Under each motor of a spraying drone, a metal box holds the speed controller, and a flat cover closes it from below. The gasket seals that joint against chemical mist and rinsing water.

Datum: the motor's axis, x outward along the arm, in mm.

- Box rim and cover share one outline: x = -92 to 42, y = ±32, corners cut off by 7. The rim is 2.5 wide.
- Four round stops, 5.6 across, at (-52, ±27) and (12, ±27), hold the faces 0.8 apart. The screws run through them.
- Inside, stay clear of screw heads 7.6 across at (-42, ±16.5) and (0, ±16.5), and of a cable grommet 26.5 across at (19, 0).
- The joint is opened for service.
- 12,000 a year.

The stops set the gap beside them, so there the thickness sets the squeeze: 1.5 mm of sponge in 0.8 mm is pressed by 47%, however hard the screws are tightened. The sponge is soft closed-cell EPDM, which doesn't soak up water and stands up to weather and water-based sprays.

The end at x = -92 lies 40 mm beyond the last screws, and that is why I use sponge. Solid rubber, 1 mm thick, takes about 1 MPa to press by 20%, so the 50 mm of straight rim at that end would push with 50 x 2.5 x 1 = 125 N. The cover is aluminium, 64 wide and 2.5 thick, and would bend by 125 x 40³ / (3 x 70,000 x 83) = 0.46 mm, over twice the 0.2 mm of squeeze. The rubber would then hardly be pressed, and rinsing water could get in. The sponge takes only about 0.1 MPa to press by 47%, so the cover bends by less than 0.1 mm and the end keeps at least 40%.

A strip as narrow as the rim would lie almost wholly outside the stops, with nothing to hold it in place. I make the frame 9.5 mm wide, which leaves 2 mm of rubber outside each stop's hole and 1.5 mm inside. The strip also stays in one piece when it's handled. The window still clears the screw heads by about 2 mm and the grommet's flange by 0.25 mm.

The holes are 6 mm, so the rubber drops over the 5.6 mm stops and locates itself. All edges are square to the sheet, and a steel-rule die cuts outline, window and holes in one stroke.

The model, in CadQuery:

```python
"""Cover gasket."""

import cadquery as cq

HOUSING_X = (-92, 42)
HOUSING_WIDTH = 64
HOUSING_CORNER = 7
GASKET_T = 1.5  # soft closed-cell sponge, which the stops press to 0.8
COVER_STOP = 5.6
COVER_SCREWS = [(x, y) for x in (-52, 12) for y in (-27, 27)]


def housing_plan(inset):
    x0, x1, y, c = HOUSING_X[0] + inset, HOUSING_X[1] - inset, HOUSING_WIDTH / 2 - inset, HOUSING_CORNER - inset * 0.6
    return [(x0 + c, -y), (x1 - c, -y), (x1, c - y), (x1, y - c), (x1 - c, y), (x0 + c, y), (x0, y - c), (x0, c - y)]


COVER_OUTLINE = housing_plan(0)
GASKET_WINDOW, GASKET_HOLE = housing_plan(9.5), COVER_STOP + 0.4

window = cq.Workplane("XY").polyline(GASKET_WINDOW).close().extrude(GASKET_T).edges("|Z").fillet(2)

result = (
    cq.Workplane("XY")
    .polyline(COVER_OUTLINE)
    .close()
    .extrude(GASKET_T)
    .edges("|Z")
    .fillet(2)
    .cut(window)
    .faces(">Z")
    .workplane(origin=(0, 0, 0))
    .pushPoints(COVER_SCREWS)
    .hole(GASKET_HOLE)
)
```
